Between a driverless forklift's forks, one mount carries a hinged pallet flap and the sensors that watch the load.

- Datum: front face of the fork bars, mid-width, floor level with the forks down; x forward.
- Fixing threads, M8: y 0, z 155; y ±30, z 450. The upper bar's top is at z 508.
- Pallets stop against the forks at x 40 and must not touch the mount. The forks' inner sides are at y ±180.
- Flap: 104 mm wide, on an 8 mm pin at x 18, z 330, with an 8 mm stop pin at x 19.6, z 303.7. It hangs down to z 60.
- Two M18 sensors look forward on the centre line, at z 254 and 375.
- Camera: 40 mm high, 42 mm deep, fitted from behind at z 542 with M4 screws at y ±38; it looks through an opening 60 × 28 mm.
- Knocks from pallets are common. 200 a year.

Flap pins need two side walls and the sensors need a wall across, so a channel suits both. It is laser-cut and bent from 3 mm S235, and the two M18 sensors screw into threads in its web.

The flap sets its width: inside it measures 106 mm, 1 mm more than the flap on each side. The flanges end at x 37, 3 mm behind the forks' faces, so a pallet lands on the forks.

The channel runs from z 50, below the flap's tip, to z 572. The upper end rises above the fork bar because the camera's body sits behind the web and must pass over that bar: its underside is at 522, the bar's top at 508.

The pin holes are 8.1 mm for 8 mm pins. Three M8 screws hold the channel, so it can be replaced after a hard knock.

The part in CadQuery (millimetres):

```python
"""Sensor channel. Here x counts from 150 mm behind the fork bars' front face; y and z are the brief's."""

import cadquery as cq

CLEAR = {3: 3.4, 4: 4.5, 5: 5.5, 6: 6.6, 8: 9, 10: 11, 12: 13.5, 16: 17.5, 20: 22}
FORK_X = 190
FORK_T = 40
FACE_X = FORK_X - FORK_T
FLAP_AT = (168, 330)
FLAP_LEAN = 13
FLAP_STOP = (-4.4, 0, -26)
FLAP_PLACE = cq.Location((FLAP_AT[0], 0, FLAP_AT[1]), (0, -FLAP_LEAN, 0))
FLAP_STOP_AT = (FLAP_PLACE * cq.Location(FLAP_STOP)).toTuple()[0]
CHANNEL_HALF, CHANNEL_T, CHANNEL_Z = 56, 3, (50, 572)
CHANNEL_HOLES = [(0, 155), (-30, 450), (30, 450)]
SWITCH_Z, SONAR_Z, CAMERA_Z, CAMERA_HOLES = 254, 375, 542, (-38, 38)  # the switch sees the flap once a pallet has pushed it to within 28 of the forks' faces

t, half, (foot, top) = CHANNEL_T, CHANNEL_HALF, CHANNEL_Z
web = cq.Workplane("YZ", origin=(FACE_X, 0, 0))
flange = cq.Workplane("XZ", origin=(0, half, 0))

camera_window = (
    cq.Workplane("YZ", origin=(FACE_X, 0, CAMERA_Z))
    .rect(60, 28)
    .extrude(t)
    .edges("|X")
    .fillet(4)
)

# bent stock, with an inner radius of t
channel = (
    cq.Workplane("XY", origin=(FACE_X, 0, foot))
    .box(FORK_X - 3 - FACE_X, 2 * half, top - foot, centered=(False, True, False))
    .edges("|Z and <X")
    .fillet(2 * t)
    .faces(">X or >Z or <Z")
    .shell(-t)
    .copyWorkplane(web)
    .pushPoints(CHANNEL_HOLES)
    .circle(CLEAR[8] / 2)
    .cutBlind(t)
    .copyWorkplane(web)
    .pushPoints([(0, z) for z in (SWITCH_Z, SONAR_Z)])
    .circle(18 / 2)
    .cutBlind(t)
    .copyWorkplane(web)
    .pushPoints([(y, CAMERA_Z) for y in CAMERA_HOLES])
    .circle(CLEAR[4] / 2)
    .cutBlind(t)
    .cut(camera_window)
    .copyWorkplane(flange)
    .pushPoints([FLAP_AT, (FLAP_STOP_AT[0], FLAP_STOP_AT[2])])
    .circle(8.1 / 2)
    .cutBlind(2 * half)
)

result = channel
```
